One end of a 60 mm wide vacuum gripper needs a removable cover over its valves and circuit board, from the end at y = -60 to the valve block at y = -22 and 28 mm high from the deck. From the gripper's middle at deck height, it carries an M12 panel plug at (-19, -41), with flats 10.9 mm apart turned by 37 degrees and a rear flange of 14.4 mm, and two 3 mm press-in light pipes with 2.89 mm shanks in its end wall at x = -8.6, z = 11.25 and 16.75. A screwdriver must reach a trimmer through the right side at y = -35, z = 19; the deck has an M3 thread at (-22.5, -52.5), and the block 4.6 mm holes, 3 mm deep, at x = ±25, z = 23. Someone may pull the plug sideways with 150 N, and 300 covers are made a year.

Recesses, bosses and pegs in several directions would make a costly mould for 300 a year, so I have the cover sintered in PA12. The walls are 2.5 mm thick.

The plug decides the roof. 150 N at the rim of its shell, 14.3 mm up, tips it with 2.1 N m, so the roof is 3.5 mm thick over a 25 mm circle where the flange bears. The hole copies the plug's flats and keeps it from turning. Whether the roof stands the pull is still to be tested.

One M3 screw holds the cover down, its head at the bottom of a 6.4 mm shaft with a 3 mm floor. Two 4 mm pegs on the open side enter the block and hold the far edge. To take the cover off, you draw it back 2.6 mm and lift it.

The light pipes press into 2.8 mm holes, which are reamed because printed ones come out rough. A 4 mm hole in the right side leads to the trimmer.

The part in build123d (millimetres):

```python
"""Valve cover."""

from math import radians, tan
from build123d import *

WIDTH, LENGTH, CORNER = 60, 120, 5
DECK = 25
TOP = 53
NEAR = -22
M3_CLEAR = 3.4
LEAD_IN = 0.3
DRILL_POINT = tan(radians(31))  # length of a 118 degree point for each mm of radius
SENSE_Z = 44
VALVE_PLATE_T = 7
PLATE_FRONT = NEAR - VALVE_PLATE_T
PILOT_H = 12
TRIMMER_D = 4  # a screwdriver reaches the trimmer through this hole in the cover's right side
COVER_PROUD, COVER_GAP, COVER_NOSE_R = 0.2, 0.1, 8
COVER_WALL = 2.5
COVER_W, COVER_H = WIDTH + 2 * COVER_PROUD, TOP - DECK
COVER_END = LENGTH / 2 + COVER_PROUD
COVER_SCREW, COVER_RECESS_D = (-22.5, -52.5), 6.4
COVER_FLOOR, COVER_BOSS = 3, 4.7
PEG_X, PEG_Z = WIDTH / 2 - CORNER, TOP - CORNER
PEG_D = 4
PEG_L = 2.5
LUG = (7, 4)
LENS_X = -8.6
LENS_MIDDLE = 39
LENS_PITCH = 5.5
LENS_RECESS = (3.7, 1)
LENS_Z = [LENS_MIDDLE + s * LENS_PITCH / 2 for s in (1, -1)]
LENS_HOLE = 2.8
M12_AT = (-19, -41)
M12_TURN = 37
M12_D = 12
M12_FLATS = 10.9
M12_ROOF = 3.5
M12_PAD = 25
UP = (0, 0, 1)
BACK = (0, 1, 0)
LEFT = (-1, 0, 0)
ON_BASE = (Align.CENTER, Align.CENTER, Align.MIN)
UNDER_BASE = (Align.CENTER, Align.CENTER, Align.MAX)


def level(z, points):
    """Points of the plan at height z."""
    return [(x, y, z) for x, y in points]


def both(x, y):
    return [(-x, y), (x, y)]


def drill(points, way, d, depth, flat=False, bevel=0):
    """Blind holes in the piece that is being built: with a drill's point or a flat floor, and a 45 degree lead-in."""
    with Locations(*[Plane(p, z_dir=way) for p in points]):
        Cylinder(d / 2, depth, align=ON_BASE, mode=Mode.SUBTRACT)
        if bevel:
            Cone(d / 2 + bevel, d / 2, bevel, align=ON_BASE, mode=Mode.SUBTRACT)
        if not flat:
            with Locations((0, 0, depth)):
                Cone(d / 2, 0, d / 2 * DRILL_POINT, align=ON_BASE, mode=Mode.SUBTRACT)


def cover_form(seam, inset=0):
    """A cover's solid form, or with inset its room. It stands on z = 0 and ends, open, at y = seam."""
    end, height = -COVER_END + inset, COVER_H - inset
    with BuildPart() as form:
        with BuildSketch(Plane.YZ) as side:
            Polygon((end, 0), (seam, 0), (seam, height), (end, height), align=None)
            fillet(side.vertices().group_by(Axis.X)[0].sort_by(Axis.Y)[-1], COVER_NOSE_R - inset)
        extrude(amount=COVER_W / 2 - inset, both=True)
        flanks = form.edges().group_by(Axis.X)
        fillet([e for e in flanks[0] + flanks[-1] if e.center().Z > 1 and e.center().Y < seam - 1], CORNER - inset)
    return form.part


def cover_shell(seam, pads=()):
    """The shell, the screw's boss and recess, and two pegs that enter the valve block."""
    x, y = COVER_SCREW
    with BuildPart() as shell:
        add(cover_form(seam))
        with BuildPart(mode=Mode.SUBTRACT) as room:
            add(cover_form(seam, COVER_WALL))
            with BuildSketch():
                with Locations((x - COVER_BOSS, y - COVER_BOSS)):
                    RectangleRounded(4 * COVER_BOSS, 4 * COVER_BOSS, COVER_BOSS)
            extrude(amount=COVER_H, mode=Mode.SUBTRACT)
            for pad in level(COVER_H - M12_ROOF, pads):  # a thicker roof, on which the plug's flange bears
                drill([pad], UP, M12_PAD, M12_ROOF, flat=True)
        drill([(x, y, COVER_FLOOR)], UP, COVER_RECESS_D, COVER_H, flat=True)
        drill([(x, y, 0)], UP, M3_CLEAR + 0.2, COVER_FLOOR, flat=True)
        with Locations(*[Plane((u, seam, v - DECK), z_dir=BACK) for u, v in both(PEG_X, PEG_Z)]):
            Cylinder(LUG[0] / 2, LUG[1], align=UNDER_BASE)
            Cylinder(PEG_D / 2, PEG_L, align=ON_BASE)
        chamfer(shell.edges().group_by(Axis.Y)[-1], 0.5)
    return shell.part


LENSES = [(LENS_X, -COVER_END, z - DECK) for z in LENS_Z]

with BuildPart() as cover:
    add(cover_shell(NEAR - COVER_GAP, [M12_AT]))
    with BuildSketch(Plane.XY.offset(COVER_H)):
        with Locations(M12_AT):
            Circle(M12_D / 2 + 0.2)
            Rectangle(2 * M12_D, M12_FLATS + 0.4, rotation=M12_TURN, mode=Mode.INTERSECT)
    extrude(amount=-M12_ROOF, mode=Mode.SUBTRACT)
    drill(LENSES, BACK, *LENS_RECESS, flat=True)
    drill(LENSES, BACK, LENS_HOLE, COVER_WALL, flat=True)
    drill([(COVER_W / 2, PLATE_FRONT - PILOT_H / 2, SENSE_Z - DECK)], LEFT, TRIMMER_D, COVER_WALL, flat=True, bevel=LEAD_IN)  # to the trimmer

result = cover.part
```
